A wearable chair stands on two aluminium legs. This part closes a leg's lower end and carries the link to the wearer's shoe. Sizes in mm: x forward from the leg's axis, z up from the floor end.

- Leg: sawn end at z 10.5. D-shaped, 18 wide, round back at x −14.8, flat front at x 11. A web at x −1.9 to −0.3 parts two chambers, 14 wide, that reach x −11.6 and x 8.8.
- Front wall: open 14 wide to z 71, with a round end above. Back wall: slot 7 wide, z 31.5 to 50.5.
- Link: 10 thick, 8.8 at its root, edges 12 either side of its pivot line. It turns on a 4 mm rivet, grip 17.6, at x 15, z 44, and must stop at 18° and 143° from straight up.
- A rubber foot presses from below with up to 1,472 N; the sawn edge must not cut it.
- The link pulls down with 40 N, or 190 N in a snag.
- Fitted by hand, removable, wet and gritty. 60,000 a year.

The part has to fill a chamber, hold a pivot and lock itself in, so it is one injection moulding in PA6-GF30.

A 3 mm flange with the leg's outline covers the sawn end and spreads the load on the rubber. The body fills the front chamber with 0.1 mm of play a side and runs up to z 88, which steadies it against the link's pull. A short spigot sits behind the web.

From that spigot a post rises, and a latch 4 mm wide hangs from its top, pointing down. The barb catches the slot's lower edge. A downward pull spreads the latch further into the slot, until its heel meets the wall. Pressing it through the slot frees the plug.

Two lugs, 17.5 mm over their outsides, leave the rivet 0.1 mm of play, so the link is not pinched. Pads narrow the channel to 9.2 mm round the link's root. Flats on two cross ribs stop the link at both ends of its swing.

The model, in CadQuery:

```python
"""Leg plug."""

import math
import cadquery as cq

LEAN = 15  # of the chair's leg, called strut here, forward
DRAFT = 0.6  # of the mouldings
PLAY = 0.25  # a side, between parts that slide
PIN_D = 4
PIVOT_RIVET = (PIN_D, 17.6, (7, 1.2), 2.8, (6, 1))  # 4 x 20, the link's pivot
PIVOT_GRIP, PIVOT_HOLE = PIVOT_RIVET[1], PIN_D + 0.2
FORK_HALF = PIVOT_GRIP / 2 - 0.05  # the rivet is set with play, so that the fork doesn't pinch the link
LEG_BACK, LEG_FRONT, LEG_HALF, LEG_EDGE = -14.8, 11, 9, 1
LEG_FROM = 10.5
LEG_WALL, LEG_BACK_WALL, LEG_FRONT_WALL = 2, 3.2, 2.2
LEG_WEB = (-1.9, -0.3)  # between the chambers
CHAMBER_HALF, CHAMBER_FRONT, CHAMBER_R = LEG_HALF - LEG_WALL, LEG_FRONT - LEG_FRONT_WALL, 0.6
LEG_SLOT, LEG_SLOT_Z = (7, 19, 2.2), 41  # in its back, behind the link: width, length, corners; the plug snaps into it
LEG_NOTCH = 71  # the front wall is cut away for the plug, with a round end about this height
PLUG_END, PLUG_TOP, PLUG_PLAY, PLUG_RIB, PLUG_PAD = 7.5, 88, 0.1, 3, 8
PLUG_SPIGOT = (2.6, 9)  # behind the web: thickness, height
LATCH_W, LATCH_T, LATCH_L, LATCH_BARB = 4, 3, 20, 0.7  # it points down from a post, so that the link's pull spreads it into the slot
LATCH_ROOT_R, LATCH_RAMP, LATCH_HEEL = 0.8, 14, 2.5  # its root on the post; the lead-in above that; a heel under the barb, which stops on the leg's wall
LATCH_ROOM = 0.6  # past the barb, which sinks as it springs aside
LUG_R = 6.5
LINK_AT = (15, 44)  # x and z of the link's rivet
LINK_H = 24
LINK_HALF = 5
LINK_RISE, LINK_UP, LINK_DOWN = 12, 45, 80
LINK_SHOULDER = 0.6


def tan(angle):
    return math.tan(math.radians(angle))


def polar(radius, angle, centre=(0, 0)):
    return (centre[0] + radius * math.cos(math.radians(angle)), centre[1] + radius * math.sin(math.radians(angle)))


def at(point, y=0):
    """A point of a side view, in space."""
    return (point[0], y, point[1])


def tangents(arcs):
    """The straights that join arcs (x, y, radius; counterclockwise if positive, 0 for a point): start, end and heading of each."""
    out = []
    for (x0, y0, r0), (x1, y1, r1) in zip(arcs, arcs[1:]):
        heading = math.degrees(math.atan2(y1 - y0, x1 - x0) - math.asin((r1 - r0) / math.hypot(x1 - x0, y1 - y0)))
        out.append((polar(r0, heading - 90, (x0, y0)), polar(r1, heading - 90, (x1, y1)), heading))
    return out


def wrap(before, after, radius):
    """The angle through which an arc turns from one heading to the next."""
    return (after - before) % 360 if radius > 0 else -((before - after) % 360)


def round_arcs(plane, arcs):
    """The closed outline that runs round these arcs and points."""
    lines = tangents([*arcs, arcs[0]])
    outline = cq.Workplane(plane).moveTo(*lines[-1][1])
    for (x, y, r), (_, _, before), (start, end, after) in zip(arcs, lines[-1:] + lines, lines):
        if r:
            outline = outline.threePointArc(polar(r, before - 90 + wrap(before, after, r) / 2, (x, y)), start)
        outline = outline.lineTo(*end)
    return outline.close()


def d_section(back, front, half, corner):
    """Round behind and flat in front."""
    corners = [(front - corner, side * (half - corner), corner) for side in (-1, 1)]
    return round_arcs("XY", [*corners, (back + half, 0, half)])


def side_view(*points):
    """A closed polygon in the leg's middle plane."""
    return cq.Workplane("XZ").polyline(points).close()


def moulded(outline, half):
    """A side view's outline, thickened by half to either side, with draft and sharp inner corners."""
    middle = outline.val()
    side = middle.offset2D(-half * tan(DRAFT), "intersection")[0]
    sections = [side.translate(cq.Vector(0, -half, 0)), middle, side.translate(cq.Vector(0, half, 0))]
    return cq.Workplane(obj=cq.Solid.makeLoft(sections, True))


LINK_TO_STRUT = 90 - LEAN - LINK_RISE


def plug_channel():
    """The pockets between the plug's cross ribs. The link's swing ends on flats of the ribs below and above its pivot."""
    ends = (LINK_TO_STRUT + LINK_DOWN, LINK_TO_STRUT - LINK_UP)
    low, high = [LINK_AT[1] + side * LINK_H / 2 / math.sin(math.radians(end)) - (LINK_AT[0] - LEG_FRONT) / tan(end) for side, end in zip((-1, 1), ends)]
    ribs = [(PLUG_END, LEG_FROM + 1), (low - 0.4, low - 0.4 + PLUG_RIB), (high + 0.4 - PLUG_RIB, high + 0.4), (PLUG_TOP - PLUG_RIB, PLUG_TOP)]
    floor, front = LINK_AT[0] - LINK_H / 2 - PLAY, LINK_AT[0] + LUG_R + 1
    lean = (front - floor) * tan(DRAFT)
    half = LINK_HALF + PLAY - 0.05
    channel = (
        cq.Workplane("XY")
        .polyline([(floor, -half), (front, -half - lean), (front, half + lean), (floor, half)])
        .close()
        .extrude(PLUG_TOP)
    )

    pockets = cq.Workplane("XZ")
    for (_, z0), (z1, _) in zip(ribs, ribs[1:]):
        pockets = (
            pockets.polyline([(front, z0 - lean / 2), (front, z1 + lean / 2), (floor, z1 - lean / 2), (floor, z0 + lean / 2)])
            .close()
            .extrude(LEG_HALF, both=True)
        )
    for end in ends:
        pockets = pockets.union(
            cq.Workplane("XZ", origin=at(LINK_AT))
            .transformed(rotate=(0, 0, 90 - end))
            .center(LINK_H, 0)
            .rect(2 * LINK_H, LINK_H)
            .extrude(LEG_HALF, both=True)
        )

    pads = (  # pads that guide the link's tongue
        cq.Workplane("YZ", origin=(floor, 0, 0))
        .pushPoints([(half, LINK_AT[1]), (-half, LINK_AT[1])])
        .rect(2 * LINK_SHOULDER, PLUG_PAD)
        .extrude(front - floor, taper=DRAFT)
    )
    return channel.intersect(pockets).cut(pads)


def make_leg_plug():
    """A channel that fills the leg's front chamber, on a flange that keeps the sawn end off the rubber foot."""
    half, back, front = CHAMBER_HALF - PLUG_PLAY, LEG_WEB[1] + PLUG_PLAY, CHAMBER_FRONT - PLUG_PLAY
    latch = LEG_BACK + LEG_BACK_WALL + 0.4
    barb = LEG_SLOT_Z - LEG_SLOT[1] / 2 + LATCH_ROOM

    flange = moulded(
        side_view((LEG_BACK - 1, PLUG_END), (LEG_FRONT, PLUG_END), (LEG_FRONT, LEG_FROM), (LEG_BACK - 1, LEG_FROM)),
        LEG_HALF + 1,
    ).intersect(d_section(LEG_BACK, LEG_FRONT + 0.1, LEG_HALF, corner=LEG_EDGE).extrude(LEG_NOTCH))

    root = LEG_FRONT + PLUG_PLAY
    lugs = moulded(
        round_arcs("XZ", [(root, LINK_AT[1] - 15, 0), (*LINK_AT, LUG_R), (root, LINK_AT[1] + 11, 0)]), FORK_HALF
    ).union(
        moulded(
            side_view((front, LINK_AT[1] - 14), (root + 0.5, LINK_AT[1] - 14), (root + 0.5, LINK_AT[1] + 10), (front, LINK_AT[1] + 10)),
            half,
        )
    )

    tip, web = latch - 0.4 - LATCH_BARB, LEG_WEB[0] - PLUG_PLAY
    post, top, heel = web - PLUG_SPIGOT[0], barb + LATCH_L + LATCH_RAMP, barb - LATCH_HEEL
    body = side_view(
        (back, LEG_FROM - 1), (LEG_FRONT, LEG_FROM - 1), (LEG_FRONT, LEG_NOTCH), (front, LEG_NOTCH),
        (front, PLUG_TOP - 2), (front - 0.7, PLUG_TOP), (back + 0.7, PLUG_TOP), (back, PLUG_TOP - 2),
    )
    spigot_top = LEG_FROM + PLUG_SPIGOT[1]
    spigot = side_view((post, LEG_FROM - 1), (web, LEG_FROM - 1), (web, spigot_top), (post, spigot_top))
    plug = moulded(body, half).union(moulded(spigot, half))

    # chamfers clear the corners of the chambers
    for x, z in ((LEG_WEB[0], LEG_FROM - 1), (LEG_WEB[1], LEG_FROM - 1), (CHAMBER_FRONT, LEG_NOTCH)):
        plug = plug.cut(
            cq.Workplane("XY", origin=(0, 0, z))
            .pushPoints([(x, -CHAMBER_HALF), (x, CHAMBER_HALF)])
            .polygon(4, 2 * (CHAMBER_R + 0.2))
            .extrude(PLUG_TOP)
        )

    # the post rises from the spigot along the web, and the latch hangs from its top
    hook = round_arcs("XZ", [
        (post, LEG_FROM, 0), (web, LEG_FROM, 0), (web, top - 2, 0), (web - 0.7, top, 0), (post, top, 0), (post - 2 * LATCH_ROOT_R - LATCH_T, barb + LATCH_L, 0),
        (tip, barb + 0.8, 0), (tip, barb, 0), (latch, barb, 0), (latch, heel, 0), (tip + LATCH_T, heel, 0), (tip + LATCH_T, barb, 0), (post - LATCH_ROOT_R, barb + LATCH_L, -LATCH_ROOT_R),
    ])
    pivot = cq.Workplane("XZ", origin=at(LINK_AT)).circle(PIVOT_HOLE / 2).extrude(2 * LEG_HALF, both=True)
    return (
        plug.union(moulded(hook, LATCH_W / 2))
        .union(flange)
        .union(lugs)
        .cut(plug_channel())
        .cut(pivot)
    )


result = make_leg_plug()
```
